- Job: hold the wrist-pitch servo at the end of a robot's forearm.
- Datum: pitch axis, along y; z points up the forearm.
- Servo: 36 mm wide (x), 40 mm deep (y), 53 mm long, with a round nose of 18 mm radius about the axis. M2.5 threads in its side at y = ±11, z = 18 and 27. It goes in from +y, and a separate lid follows.
- Output horns 20 mm across on both faces, ending at y = ±23. A fork swings on them by 80° each way; its arms start at y = ±23 and its bridge passes 22 mm from the axis.
- Forearm flange at z = 53: 41 mm across with a flat at x = −12.5, M4 threads at x = ±7, y = ±15, and a dowel that stands out at y = 16.
- A lead with a 12 × 6 mm plug comes through at x = −15.5, y = 12.
- Loads at the servos' peaks: 4.2 N m about the axis, which with the load 186 mm out makes 5.4 N m of bending at the flange; 7.4 N m of bending there about x, from the yaw servo 50 mm below the axis; 6 N m of twist about z, from the forearm.
- 200 a year.

The servo needs a close pocket, and the outside must change from a narrow hinge to a rounded forearm. With cross holes as well, this suits sintered PA12, which needs no mould.

Around the axis the housing is 42 mm wide, with a drum of 41.6 mm diameter. That clears the fork's bridge by 1.2 mm. From z = 24 to 42 it widens to 56 mm to meet the forearm.

Sintered walls are not accurate enough to locate the servo on both sides. It seats on the +x wall, where the screws pull it tight, and has 0.4 mm of play at the other. A tapered mouth guides it in.

The flange is 9.5 mm thick, and 8 mm under the screw heads. Its M4 screws go in through the empty pocket, before the servo. The lever is shortest toward the flange's flat: with 5.4 N m over 19.5 mm the two far screws take about 138 N each, or about 6 MPa under their heads beyond preload. The 7.4 N m about x have a lever of 35.5 mm, and ask only 104 N of each far screw.

The dowel gets a loose 4.4 mm hole, as the screws carry the load. The 6 N m of twist ask 91 N of grip from each screw, 16.6 mm from the middle. At a friction of 0.2 that takes about 450 N of preload, or 20 MPa under the head. If the PA12 creeps and the preload fades, the housing can turn by about 0.8° either way. The dowel can't stop it alone: it does so together with the shanks of the two screws opposite, 31 mm away, and takes about 190 N.

A passage of 7 × 14 mm lets the plug through. Its corners are rounded to only 1 mm, which leaves a square-cornered plug 0.5 mm of room; at 3 mm it catches on them by 0.2 mm.

CAD program (build123d, mm):

```python
"""Wrist housing. Origin on the pitch axis, which lies along y; the servo slides in from +y and seats on the wall at +x."""

from collections import namedtuple
from build123d import *

FOREARM = 250
ARM_W = 56
TWIST_SEAM = 197
KNUCKLE_FOOT_T = 8
FOOT_SCREWS, FOOT_DOWEL = [(u, w) for u in (-15, 15) for w in (-7, 7)], (-16, 0)  # every arm flange
SIDE_SCREW = 11
TWIST_EXIT = (-12, -15.5)
Servo = namedtuple("Servo", "w length depth nose")  # nose: from the output's axis to the near end
SMALL_SERVO = Servo(36, 53, 40, 18)
SMALL_SERVO_SCREWS = (18, 27)
HORN_D = 20
HORN_T = 3
PRINT_PLAY = 0.4  # a servo seats on one wall of its sintered pocket and clears the other by this
FORK_IN = SMALL_SERVO.depth / 2 + HORN_T
WRIST_R = 25
WRIST_W = 42
CUT = Mode.SUBTRACT
STANDING = (Align.CENTER, Align.CENTER, Align.MIN)
UP = (0, 0, 1)
DOWN = (0, 0, -1)
LEFT = (-1, 0, 0)
BACK = (0, 1, 0)
CLEAR = {2.5: 2.9, 3: 3.4, 4: 4.5, 5: 5.5, 6: 6.6, 8: 9}
Holes = namedtuple("Holes", "kind d depth along spots blind sink seat pitch", defaults=(False, 0, None, 0))


def clear(m, depth, along, spots, sunk=False, seat=None):
    """Clearance holes for a metric screw, countersunk for ISO 10642 or counterbored to seat = (diameter, depth)."""
    return Holes("plain", CLEAR[m], depth, along, spots, False, round(2.24 * m, 2) if sunk else 0, seat)


def plain(d, depth, along, spots, seat=None):
    return Holes("plain", d, depth, along, spots, False, 0, seat)


def at_z(spots, z):
    return [(x, y, z) for x, y in spots]


def frame(at, z=UP, x=None):
    return Location(Plane(at, x_dir=x, z_dir=z))


def tap_drill(holes):
    """Diameter and full depth of the hole that is drilled for a thread."""
    return round(holes.d - holes.pitch, 2), holes.depth + 3 * holes.pitch * holes.blind


def drill(*groups):
    for holes in groups:
        with Locations(*[frame(spot, holes.along) for spot in holes.spots]):
            Cylinder(holes.d / 2, holes.depth, align=STANDING, mode=CUT)
            if holes.sink:
                Cone(holes.sink / 2, holes.d / 2, (holes.sink - holes.d) / 2, align=STANDING, mode=CUT)
            if holes.seat:
                Cylinder(holes.seat[0] / 2, holes.seat[1], align=STANDING, mode=CUT)
            if holes.blind:
                d, depth = tap_drill(holes) if holes.kind == "tap" else (holes.d, holes.depth)
                if holes.kind == "tap":
                    Cylinder(d / 2, depth, align=STANDING, mode=CUT)
                with Locations((0, 0, depth)):
                    Cone(d / 2, 0, 0.3 * d, align=STANDING, mode=CUT)


def block(xs, ys, zs, mode=Mode.ADD, r=0):
    """A box between two values on each axis, its upright edges rounded to r."""
    (x0, x1), (y0, y1), (z0, z1) = sorted(xs), sorted(ys), sorted(zs)
    with BuildSketch(Plane.XY.offset(z0)) as plan:
        with Locations(((x0 + x1) / 2, (y0 + y1) / 2)):
            RectangleRounded(x1 - x0, y1 - y0, r) if r else Rectangle(x1 - x0, y1 - y0)
    extrude(plan.sketch, amount=z1 - z0, mode=mode)


def both(half, middle=0):
    return middle - half, middle + half


def rod(d, length, spots, along=UP, mode=Mode.ADD):
    with Locations(*[frame(spot, along) for spot in spots]):
        Cylinder(d / 2, length, align=STANDING, mode=mode)


def prism(corners, plane, ends, mode=Mode.ADD, r=0):
    """A polygon in a plane, drawn out between two distances from it."""
    with BuildSketch(plane.offset(min(ends))) as outline:
        Polygon(*corners, align=None)
        if r:
            fillet(outline.vertices(), r)
    extrude(outline.sketch, amount=abs(ends[1] - ends[0]), dir=plane.z_dir, mode=mode)


WRIST_TOP = FOREARM - TWIST_SEAM
WRIST_FLANGE = [(w, -u) for u, w in FOOT_SCREWS]
WRIST_HOLES = {"flange": clear(4, WRIST_TOP + WRIST_W / 2, UP, at_z(WRIST_FLANGE, -WRIST_W / 2), seat=(7.4, WRIST_TOP + WRIST_W / 2 - KNUCKLE_FOOT_T)),
               "servo": clear(2.5, 10, LEFT, [(SMALL_SERVO.w / 2 + 10, y, z) for y in both(SIDE_SCREW) for z in SMALL_SERVO_SCREWS], seat=(5.2, 7))}
SERVO_FAR, CORNER_SOCKET = SMALL_SERVO.length - SMALL_SERVO.nose, 5


def wrist_form():
    half = FORK_IN - 0.5
    with BuildPart() as form:
        for z, x, y, r in ((0, WRIST_W, 2 * half, 0.5), (24, WRIST_W, 2 * half, 4), (42, ARM_W, ARM_W, WRIST_R), (WRIST_TOP, ARM_W, ARM_W, WRIST_R)):
            with BuildSketch(Plane.XY.offset(z)):
                RectangleRounded(x, y, r)
        loft(ruled=True)
        rod(WRIST_W - 0.4, 2 * half - 0.2, [(0, 0.1 - half, 0)], BACK)
        rod(HORN_D + 1, 2 * half, [(0, -half, 0)], BACK, CUT)
    return form.part


POCKET_TOP, LID_X = SERVO_FAR + 8.5, SMALL_SERVO.w / 2 + 1


def pocket_outline(xs, top):
    """Round about the servo's nose, and square at its far end."""
    r = (xs[1] - xs[0]) / 2
    with BuildSketch() as outline:
        with Locations((xs[0] + r, -0.3)):
            Rectangle(2 * r, top + 0.3, align=(Align.CENTER, Align.MIN))
            Circle(r)
        fillet(outline.vertices().group_by(Axis.Y)[-1], 4)
    return outline.sketch


def lid_seat(play, mode):
    extrude(Plane.XZ.offset(-SMALL_SERVO.depth / 2) * pocket_outline(both(LID_X - play), POCKET_TOP - play), amount=10, dir=BACK, mode=mode)


seat, clear_of, mouth = SMALL_SERVO.w / 2, -SMALL_SERVO.w / 2 - PRINT_PLAY, SMALL_SERVO.depth / 2
x, y = TWIST_EXIT[1], -TWIST_EXIT[0]
with BuildPart() as housing:
    add(wrist_form())
    extrude(Plane.XZ.offset(mouth + PRINT_PLAY) * pocket_outline((clear_of, seat), POCKET_TOP), amount=2 * mouth + PRINT_PLAY, dir=BACK, mode=CUT)
    prism([(seat, mouth - 2), (LID_X, mouth), (-LID_X, mouth), (clear_of, mouth - 2)], Plane.XY, (0, POCKET_TOP - 4), CUT)  # lead-in
    lid_seat(0, CUT)
    block(both(3.5, x), both(7, y - 2), (SERVO_FAR - CORNER_SOCKET, WRIST_TOP), CUT, 1)  # the lead's square-cornered plug passes here
    drill(*WRIST_HOLES.values(), plain(4.4, 7, DOWN, [(FOOT_DOWEL[1], -FOOT_DOWEL[0], WRIST_TOP)]))

result = housing.part
```
